We need a hanger plate for the battery of a 3 kg drone that also stops its two splayed landing legs from spreading. From the plate's centre, with x from leg to leg, it screws up to four M3 posts at (±44, 0) and (0, ±35). Each leg's two upright plates are 2.5 mm thick with inner faces at y = ±17.5, start at x = 26 and have slots 7.1 mm long and 2.8 mm wide centred at x = 41 and 53 from the centre on their own side. The legs pull outward with about 93 N on a slippery floor. Standing there, the frame must also carry 85 kg at rest on its hub, which raises that pull to about 2.7 kN. In flight the strapped battery and payload pull down with up to 33 N. Straps are 12 mm wide. It works outdoors in dry weather, and 300 a year are wanted.

Two jobs meet here: a tie along x and a hanger at the centre. A flat plate routed from 2.5 mm G10 glass-epoxy does both, at the aircraft's own weight and under the 85 kg. It weighs 23 g. The glass blunts steel cutters, so it is routed with carbide and the dust is drawn off.

The tie is a strip 120 mm long and 35.1 mm wide. It is 0.1 mm wider than the space between the leg plates, so their screws pinch it. Eight tabs, 7 mm long, enter the slots and share the pull at about 93/4 = 23 N each, or 2700/4 = 675 N under the 85 kg. Small notches beside every tab let the strip's edge lie flat on the leg plate. The tabs are chamfered by 0.5 mm to find their slots.

Two rounded ears reach out to the posts at y = ±35, so the hanger is held on both axes. Six three-cornered windows round the centre take the straps. Apart from the post holes, the rest of the plate stays whole.

The notches at the tabs and the bar between the strap windows are the weak points. The 85 kg sets the sheet and the openings there.

Four small windows beside the inner tabs would save 1.6 g, but notches and windows would leave only 15.5 × 2.5 = 39 mm² there, and 2700/39 = 69 MPa is about all that phenolic laminate bears in tension, even before the notches raise the stress. G10 bears about 260 MPa, and without those windows the plate has 33.5 × 2.5 = 84 mm² there, at 32 MPa. The notches can raise that about three times, to 96 MPa.

The strap windows leave a bar 9 mm wide along x. If it took the whole pull alone, it would see 2700/(9 × 2.5) = 120 MPa. A 9 mm hole at the plate's centre would leave 2 × 6 × 2.5 = 30 mm² in line with that bar, at 90 MPa, and its edge could see about three times that, 270 MPa, which is more than G10 bears. So the centre has no hole.

CAD program (build123d, mm):

```python
"""Saddle."""

from build123d import *

THICK = 2.5  # G10 glass-epoxy; phenolic laminate is too weak for the tie
WINDOW_R = 1.5
HUB_TAB = 7
PINCH = 0.1
TAB_R, LEAD_IN = 0.4, 0.5  # a tab's tip is rounded and chamfered to find the slot
RELIEF_R = 0.8  # notches beside a tab let flat bear on flat
SCREW_HOLE = 3.2
CHANNEL = 35  # between the two plates of a leg
WEB_WIDTH = CHANNEL + PINCH
ARM_COUNT = 6
GAP_ANGLE = 180 / ARM_COUNT  # turns the six strap windows so that none lies on the x axis
SADDLE_POSTS = [(44, 0), (0, 35), (-44, 0), (0, -35)]
SADDLE_WAIST, SADDLE_EAR = 24, 45
SADDLE_END, SADDLE_TABS = 60, [41, 53]  # the saddle ties the legs together, by two tabs in each leg side
SADDLE_EAR_R, SADDLE_CORNER_R = 10, 1.5
SADDLE_STAR_WINDOW = [(9, 0), (25, -9), (25, 9)]  # for the straps; the tie needs the rest of the sheet whole


def flipped(points):
    return [(x, -y) for x, y in points]


def corners_at(sketch, *points):
    return [sketch.vertices().sort_by_distance(p)[0] for p in points]


def windows(*outlines):
    """Windows with round corners, one for each list of corner points."""
    with BuildSketch() as sketch:
        for corners in outlines:
            with BuildLine():
                FilletPolyline(*corners, radius=WINDOW_R, close=True)
            make_face()
    return sketch.sketch


def lead_in(length, sheet):
    """The wedge that chamfers the top of an edge which lies along x and faces +y."""
    with BuildPart() as wedge:
        with BuildSketch(Plane.YZ):
            Polygon((0, sheet - LEAD_IN), (0, sheet), (-LEAD_IN, sheet), align=None)
        extrude(amount=length / 2, both=True)
    return wedge.part


def tabs(stations, length, width, reach):
    """Tabs on both edges of a strip along x, each standing out by reach."""
    with BuildSketch() as sketch:
        with Locations([(x, side * width / 2) for x in stations for side in (1, -1)]):
            RectangleRounded(length, 2 * reach, TAB_R)
    return sketch.sketch


def tab_tips(stations, width, reach):
    """The tips of those tabs, each with its +y outward."""
    return [Pos(x, 0) * Rot(0, 0, turn) * Pos(0, width / 2 + reach) for x in stations for turn in (0, 180)]


def reliefs(stations, length, width):
    """The notches beside those tabs."""
    with BuildSketch() as sketch:
        with Locations([(x, 0) for x in stations]):
            with GridLocations(length + 2 * RELIEF_R, width, 2, 2):
                Circle(RELIEF_R)
    return sketch.sketch


stations = [side * x for x in SADDLE_TABS for side in (1, -1)]
ear = [(SADDLE_WAIST, SADDLE_WAIST), (0, SADDLE_EAR), (-SADDLE_WAIST, SADDLE_WAIST)]
with BuildPart() as saddle:
    with BuildSketch() as outline:
        Polygon(*ear, *flipped(ear[::-1]), align=None)
        fillet(outline.vertices(), SADDLE_EAR_R)
        RectangleRounded(2 * SADDLE_END, WEB_WIDTH, SADDLE_CORNER_R)
        ear_roots = [(a * SADDLE_WAIST, b * WEB_WIDTH / 2) for a in (1, -1) for b in (1, -1)]
        fillet(corners_at(outline, *ear_roots), SADDLE_CORNER_R)
        add(tabs(stations, HUB_TAB, WEB_WIDTH, THICK))
        add(reliefs(stations, HUB_TAB, WEB_WIDTH), mode=Mode.SUBTRACT)
    extrude(amount=THICK, dir=(0, 0, 1))
    with Locations(tab_tips(stations, WEB_WIDTH, THICK)):
        add(lead_in(HUB_TAB, THICK), mode=Mode.SUBTRACT)
    with BuildSketch():
        with PolarLocations(0, ARM_COUNT, GAP_ANGLE):
            add(windows(SADDLE_STAR_WINDOW))
    extrude(amount=THICK, dir=(0, 0, 1), mode=Mode.SUBTRACT)
    with Locations(SADDLE_POSTS):
        Hole(SCREW_HOLE / 2)

result = saddle.part
```
